The crew of a panel-washing robot lifts this part to change the battery, several times a week and in the wet. Measure from the middle of its top face; y is forward.

- Side walls below are 400 mm apart outside; their rims lie at z -6 and carry a sponge gasket 4.5 mm thick when squeezed.
- The gasket pushes up with about 120 N in all.
- Rear frame face at y -208. Two hinges there at x ±130, M3 screws 11 mm to either side, z -8.25.
- A gutter in front is open from y 197 to 247; the next cover begins at y 216.
- Deck covers beside it reach z -17.5.
- Quarter-turn latch: 20 mm barrel at (34, 162), M4 studs at (0, 162) and (-45, 162).
- Stay cord: one M4 screw at (-148, -47).
- Yearly need: 300.

The gasket's height leaves exactly 1.5 mm for the sheet: rims at -6, plus 4.5 mm of sponge. I choose aluminium 5052 in that thickness, so that the lid is light in one hand.

A flat 1.5 mm sheet held by hinges behind and one latch in front would bow under 120 N and leak at the corners. Skirts 16.5 mm deep, folded down on all four sides, stiffen the edges. They also shed rain outside the rims and stop 1 mm above the deck covers.

The outside is 406 × 416 mm. That leaves 1.5 mm between skirts and side walls, puts the rear skirt in line with the frame for the hinges, and hangs the front skirt in the gutter, 8 mm from the next cover.

The hinge holes take clinch nuts and are masked during powder coating. Latch and stay need only plain clearance holes.

CAD program (CadQuery, mm):

```python
"""Lid."""

import cadquery as cq

HALF_LENGTH = 345
TUBE_H = 90
FRAME_Z = 65
DECK_Z = FRAME_Z + TUBE_H / 2
CLEAR = {3: 3.4, 4: 4.5, 5: 5.5, 6: 6.6, 8: 9}
COVER_T = 1.5
YELLOW_X, SKIRT_Z = 203, 112.5
LID_Y1, LID_Z = 71, 129
LID_Y = (LID_Y1 - HALF_LENGTH) / 2
STAY_AT = (-148, -184)  # the screw that holds the lid's stay
HINGE_HOLE_X = 11
HINGE_HOLE_Z = 9.5
HINGE_Z = (DECK_Z + SKIRT_Z) / 2
LID_HINGE_X = (-130, 130)
LATCH_Y = 25
LATCH_PIVOT_X = 34
LATCH_BARREL_D = 20
LATCH_STUD_X = (-45, 0)
SIDES = (-1, 1)


def channel(width, length, t, depth, ear):
    """A sheet with its top on z = 0 and flanges folded down at -x and +x, which run on by an ear past the bends."""
    bend = 2 * t
    low = cq.Workplane("XY", origin=(0, 0, -depth))
    outside = low.box(width, length, depth, centered=(True, True, False)).edges("|Y and >Z").fillet(bend)
    inside = low.box(width - 2 * t, length, depth - t, centered=(True, True, False)).edges("|Y and >Z").fillet(t)
    legs = (
        low.pushPoints([(s * (width - t) / 2, 0) for s in SIDES])
        .rect(t, length + 2 * ear)
        .extrude(depth - bend)
    )
    return outside.cut(inside).union(legs)


def pan(length, width, t, depth):
    """A sheet with its top on z = 0 and flanges folded down on all sides; closed corners lap with a hair gap."""
    bend, gap = 2 * t, 0.5
    sides = channel(length, width - 2 * bend, t, depth, t - gap)
    ends = channel(width, length - 2 * bend, t, depth, bend).rotate((0, 0, 0), (0, 0, 1), 90)
    return sides.union(ends)


def skirted(length, height, hinge_x):
    """A yellow cover with its top on z = 0, and holes for the hinges' clinch nuts in its -y skirt."""
    return (
        pan(2 * YELLOW_X, length, COVER_T, height - SKIRT_Z)
        .copyWorkplane(cq.Workplane("XZ", origin=(0, -length / 2, 0)))
        .pushPoints([(x + s * HINGE_HOLE_X, HINGE_Z + HINGE_HOLE_Z - height) for x in hinge_x for s in SIDES])
        .hole(4.2, COVER_T)
    )


result = (
    skirted(LID_Y1 + HALF_LENGTH, LID_Z, LID_HINGE_X)
    .copyWorkplane(cq.Workplane("XY"))
    .pushPoints([(LATCH_PIVOT_X, LATCH_Y - LID_Y)])
    .hole(LATCH_BARREL_D + 0.4, COVER_T)
    .copyWorkplane(cq.Workplane("XY"))
    .pushPoints([(x, LATCH_Y - LID_Y) for x in LATCH_STUD_X] + [(STAY_AT[0], STAY_AT[1] - LID_Y)])
    .hole(CLEAR[4], COVER_T)
)
```
